Two small motors in a painting robot's wrist each drive a gear shaft by a toothed belt, 5 mm pitch HTD and 9 mm wide, and this pulley on the shaft must turn at two thirds of the speed of the motor's 16-tooth pulley. Measured inward from the end of the 8 mm shaft, the belt runs from 1.25 to 10.25 mm, and a 3 x 3 x 10 key has its middle at 5.75 mm and its top 5.2 mm from the axis; the motor's pulley has a rim only on the belt's inner side, and a cover lies 1.8 mm beyond the shaft's end. Peak torque is 2.2 N m in both directions at up to 4,000 rpm, and 400 pulleys are needed a year.

Two thirds of the speed from 16 teeth means 24. The pitch circle is 24 x 5 / π = 38.2 mm, and the belt's cord lies 0.57 mm above the teeth, so the blank is 37.06 mm.

It is turned from 6061 for low inertia, the grooves are milled, 3 mm wide and 2.1 mm deep, and the keyway is broached. At peak the key presses the aluminium with 2.2 / 0.0046 / (1.2 x 7) = 57 MPa, counting only its straight length. That is well within the alloy.

The pulley is 11.5 mm wide. One rim, 1 mm thick and 2.5 mm high, stands on the outer side. With the motor pulley's inner rim it keeps the belt in place from both sides.

An M3 set screw, sunk between the belt's edges, bears on the key and holds the pulley on the shaft.

The model, in CadQuery:

```python
"""Driven pulley."""

import math
import cadquery as cq

LEAD = 0.5  # lead-in chamfer on bores and spigots
KEY_DEPTHS = {3: (1.8, 1.4), 5: (3, 2.3), 6: (3.5, 2.8)}  # DIN 6885, by the key's width: in the shaft, in the hub

SHAFT_D, KEY = 8, 3  # motor shaft's diameter, key's width
BELT_PITCH = 5
PULLEY_TEETH = (16, 24)

PULLEY_W = 11.5
PULLEY_RIM = (2.5, 1)
PULLEY_BORE = SHAFT_D
PULLEY_GROOVE, PULLEY_SCREW_Z = (3, 2.1), 6  # width, depth of the HTD groove
PULLEY_SCREW = 3


def pulley_d(teeth):
    """Outside diameter: the cord of an HTD 5M belt lies 0.57 above it."""
    return round(teeth * BELT_PITCH / math.pi - 1.14, 2)


teeth = PULLEY_TEETH[1]

(width, depth), r = PULLEY_GROOVE, pulley_d(teeth) / 2
bore = PULLEY_BORE / 2
rim, rim_top = PULLEY_RIM
key_top = SHAFT_D / 2 - KEY_DEPTHS[KEY][0] + KEY
key_reach = SHAFT_D / 2 + KEY_DEPTHS[KEY][1]

wheel = (
    cq.Workplane("XZ")
    .polyline([
        (r, PULLEY_W),
        (r, rim_top),
        (r + rim, rim_top),
        (r + rim, 0),
        (bore + LEAD, 0),
        (bore, LEAD),
        (bore, PULLEY_W - LEAD),
        (bore + LEAD, PULLEY_W),
    ])
    .close()
    .revolve(360, (0, 0, 0), (0, 1, 0))
)

grooves = (
    cq.Workplane("XY", origin=(0, 0, rim_top))
    .polarArray(r + 2, 0, 360, teeth)
    .slot2D(2 * (depth + 2), width)
    .extrude(PULLEY_W)
)

keyway = cq.Workplane("XY").box(key_reach, KEY, PULLEY_W, centered=(False, True, False))

# set screw that bears on the key
screw_hole = (
    cq.Workplane("YZ", origin=(key_top, 0, PULLEY_SCREW_Z))
    .circle(PULLEY_SCREW / 2)
    .extrude(r - key_top)
)

result = wheel.cut(grooves).cut(keyway).cut(screw_hole)
```
